The base forms the label wall and floor of a mains power module's case and carries everything else. From the outer corner at the connector end, x runs along the 245 mm case, y across the 106 mm floor and z up the 70 mm wall. A 1 mm cover closes the rest, flush on top; its two 6 mm hooks drop in at x 61.5 and 195 and slide back 7.5 mm. Its screws lie on top at x 31, 120 and 219, y 5.5, and below at x 31, 120 and 209, y 100.5, and at x 5.5, y 70. A circuit board, its underside at y 5, is held at x 22.5 and 228.5, z 7.5 and 62.5, and at x 140, z 15.5 and 47. Fan wall and latch are screwed to the floor at x 238.5, the fan wall at y 18 and 62, the latch at y 28.5 and 43.5; another screw holds the fan wall to the label wall at x 238.5, z 35. A clinched M4 stud, the module's protective earth, needs a 4 mm hole at x 215, y 80. Bezel pegs need 3 mm holes at x 236, y 7.5 and 70. The handle pivots at x 255.5, y 81; opened by 80 degrees, its cam stops against a post on the floor at x 229.1, y 75.3. The latch pulls outward with 240 N. The case slides in a bay, and its 164 x 46 mm label must survive that. 100,000 a year; no welding.

One piece of 1 mm galvanised steel gives wall, floor and a 10 mm top flange, and leaves the case open for the board to drop in. At this volume a progressive die makes it, with inside bends of 1 mm.

The flange lies 1 mm below the top, so the cover's roof laps it flush. Two slots, 14.8 mm long, let the cover's hooks in and give them room to slide. Screws entering the flange need more than 1 mm of thread, so its three holes are extruded to 2 mm. The other screw holes are countersunk, because nothing may catch in the bay. Board posts are clinched in flush for the same reason.

The label lies in a recess 0.2 mm deep that is to protect its edges. It is a single recess, which follows the label's 6 x 6.5 mm step at the upper corner by the connector: a land between two fields would lift the label out of the face by its full thickness. The label itself is still drawn 0.25 mm thick, so it stands 0.05 mm proud and can catch in the bay. Its designer is asked for one no thicker than 0.15 mm, adhesive included, which then lies 0.05 mm below the face; until then the recess does not protect it. At the connector end a 4.6 mm lip is turned in by 30 degrees, so that the leading edge finds its way into the bay. An ear of 11 mm radius runs on from the floor to carry the pivot.

CAD program (CadQuery, mm):

```python
"""Base."""

import math

import cadquery as cq

LENGTH, DEPTH, HEIGHT = 245, 106, 70
MID = HEIGHT / 2
T = 1
BEND = 2 * T
FLANGE, RELIEF, EDGE_BACK = 10, 1.2, 0.5
SCREW_IN, COVER_SCREWS, PLATE_SCREW = 5.5, (31, 120, 219), 238.5
FAR_SCREWS = (31, 120, 209)
END_SCREW = (5.5, 70)
HOOKS = (54, 187.5)
HOOK_W = 6
COVER_SLIDE = 7.5
HOOK_CUT, EDGE_NOTCH = 3.6, (227, 232)
LIP_Z, LIP_L, LIP_ANGLE = (7.3, 60.3), 4.6, 30
EAR_Y, EAR_R, EAR_ROOT = 75.5, 11, 91.5
PIVOT_X, PIVOT_Y = 255.5, 81
PEG_X = 236
PEG_D = 3
LOW_PEGS = (7.5, 70)
LIP_SCREWS = (18, 62)
CSK_D, CSK_DEEP, COLLAR_H = 5.6, 0.7, 1
LABEL_X = (12, 177)
LABEL_Z = (11, 57.5)
LABEL_STEP = (6, 6.5)
RECESS = 0.2  # for a label of 0.15 at most
STUD_AT, STUD_D = (215, 80), 4
FACE = LENGTH + 3
SWING = 80
GRIP_Y = (30, 42)
STOP_ARM = 25
RIVET_TAIL = 3.5
LATCH_Y = sum(GRIP_Y) / 2
CATCH_SCREWS = [(PLATE_SCREW, LATCH_Y + y) for y in (-7.5, 7.5)]
MOUNT_Y = 27.5
STANDOFF_D, STANDOFF_HEAD, STANDOFF_NECK = 5.4, (6.4, 0.4), 4.3  # self-clinching standoff 3.5M3
MAIN_MOUNTS = (22.5, 228.5)
MAIN_MIDDLE = [(140, -12), (140, 19.5)]


def block(x, y, z):
    return cq.Workplane("XY").box(x[1] - x[0], y[1] - y[0], z[1] - z[0], centered=False).translate((x[0], y[0], z[0]))


def countersinks(body, plane, places, d=CSK_D):
    return (
        body.copyWorkplane(cq.Workplane(plane))
        .pushPoints(places)
        .cskHole(d - 2 * CSK_DEEP, d, 90, T)
    )


def holes(places, d):
    return cq.Workplane("XY").pushPoints(places).circle(d / 2).extrude(T)


def standoff_heads(plane, places):
    """The sheet as it is after clinching. It is punched round at 5.4 mm; each hexagon head then sinks in flush, and drives the sheet into the neck behind it."""
    necks = cq.Workplane(plane).pushPoints(places).circle(STANDOFF_NECK / 2).extrude(T)
    return (
        cq.Workplane(plane)
        .pushPoints(places)
        .polygon(6, STANDOFF_HEAD[0] / math.cos(math.pi / 6))
        .extrude(STANDOFF_HEAD[1])
        .union(necks)
    )


def recess(level):
    (x0, x1), (z0, z1) = [(low - RECESS, high + RECESS) for low, high in (LABEL_X, LABEL_Z)]
    x, z = x0 + LABEL_STEP[0], z1 - LABEL_STEP[1]
    points = [(z0, x0), (z, x0), (z, x), (z1, x), (z1, x1), (z0, x1)]
    rim = cq.Wire.makePolygon([cq.Vector(*p) for p in points], close=True)
    rim = rim.fillet2D(1.5 + RECESS, rim.Vertices())
    land = rim.offset2D(-RECESS, "intersection")[0].moved(cq.Location((0, 0, RECESS)))
    place = cq.Plane.named("ZX", (0, level, 0)).location
    return cq.Workplane(obj=cq.Solid.makeLoft([rim.moved(place), land.moved(place)]))


LOW_SCREWS = [*((x, DEPTH - SCREW_IN) for x in FAR_SCREWS), END_SCREW]
FOOT_SCREWS = [*CATCH_SCREWS, *((PLATE_SCREW, y) for y in LIP_SCREWS)]
# the back of the open cam meets a standoff here
STOP_AT = (
    cq.Location((PIVOT_X, PIVOT_Y, 0), (0, 0, 1), SWING)
    * cq.Location((FACE - PIVOT_X - STANDOFF_D / 2, STOP_ARM, 0))
).toTuple()[0]


def mounts(xs):
    return [(x, y) for x in xs for y in (-MOUNT_Y, MOUNT_Y)]


# Folded sheet: flange, label wall and floor
top = HEIGHT - T
base = (
    cq.Workplane("YZ")
    .polyline([
        (FLANGE, top), (0, top), (0, 0), (DEPTH - EDGE_BACK, 0),
        (DEPTH - EDGE_BACK, T), (T, T), (T, top - T), (FLANGE, top - T),
    ])
    .close()
    .extrude(LENGTH)
)
base = base.edges("|X").edges(">>Y[1]").fillet(T)
base = base.edges("|X").edges("<Y").fillet(BEND)

# Ear with the pivot's rivet hole
ear = (
    cq.Workplane("XY")
    .moveTo(LENGTH, EAR_Y - EAR_R)
    .lineTo(PIVOT_X, EAR_Y - EAR_R)
    .threePointArc((PIVOT_X + EAR_R, EAR_Y), (PIVOT_X, EAR_Y + EAR_R))
    .lineTo(LENGTH + 6, EAR_Y + EAR_R)
    .lineTo(LENGTH, EAR_ROOT)
    .close()
    .extrude(T)
)
base = base.union(ear)
base = countersinks(base, "YX", [(PIVOT_Y, PIVOT_X)], RIVET_TAIL + 2 * CSK_DEEP)

# Hook slots and edge notch
for x in [*((x - 0.3, x + HOOK_W + COVER_SLIDE + 1) for x in HOOKS), EDGE_NOTCH]:
    base = base.cut(block(x, (0, HOOK_CUT), (HEIGHT - T - BEND - 0.3, HEIGHT)))

# Bent lip between its reliefs
base = base.cut(block((0, BEND), (0, T), (LIP_Z[0] - RELIEF, LIP_Z[1] + RELIEF)))
angle = math.radians(LIP_ANGLE)
sin, cos = math.sin(angle), math.cos(angle)
bend_x = 1.5 * T * math.tan(angle / 2)
tip_x, tip_y = -LIP_L * cos, T / 2 + LIP_L * sin
lip = (
    cq.Workplane("XY", origin=(0, 0, LIP_Z[0]))
    .moveTo(BEND, 0)
    .lineTo(bend_x, 0)
    .tangentArcPoint((bend_x - BEND * sin, BEND - BEND * cos), relative=False)
    .lineTo(tip_x - T / 2 * sin, tip_y - T / 2 * cos)
    .lineTo(tip_x + T / 2 * sin, tip_y + T / 2 * cos)
    .lineTo(bend_x - T * sin, BEND - T * cos)
    .tangentArcPoint((bend_x, T), relative=False)
    .lineTo(BEND, T)
    .close()
    .extrude(LIP_Z[1] - LIP_Z[0])
    .faces("<X")
    .edges("#Z")
    .fillet(3)
)
base = base.union(lip)

# One recess follows the label's step, so that the label lies flat
base = base.union(recess(T)).cut(recess(0))

# Extruded holes, tapped M3, under the faces that the screws enter
collars = cq.Workplane("XY", origin=(0, 0, top - T - COLLAR_H)).pushPoints([(x, SCREW_IN) for x in COVER_SCREWS])
base = base.union(collars.circle((3 + T) / 2).extrude(T + COLLAR_H, combine=False))
base = base.cut(collars.circle(1.5).extrude(T + COLLAR_H, combine=False))

# Countersunk screws in the floor and the label wall
base = countersinks(base, "YX", [(y, x) for x, y in [*LOW_SCREWS, *FOOT_SCREWS]])
base = countersinks(base, "XZ", [(PLATE_SCREW, MID)])

# Standoffs
base = base.cut(standoff_heads(cq.Plane((0, 0, MID), (1, 0, 0), (0, 1, 0)), mounts(MAIN_MOUNTS)))
base = base.cut(standoff_heads(cq.Plane((0, RECESS, MID), (1, 0, 0), (0, 1, 0)), MAIN_MIDDLE))
base = base.cut(standoff_heads("XY", [STOP_AT[:2]]))

# Stud and pegs
base = base.cut(holes([STUD_AT], STUD_D))
base = base.cut(holes([(PEG_X, y) for y in LOW_PEGS], PEG_D))

result = base
```
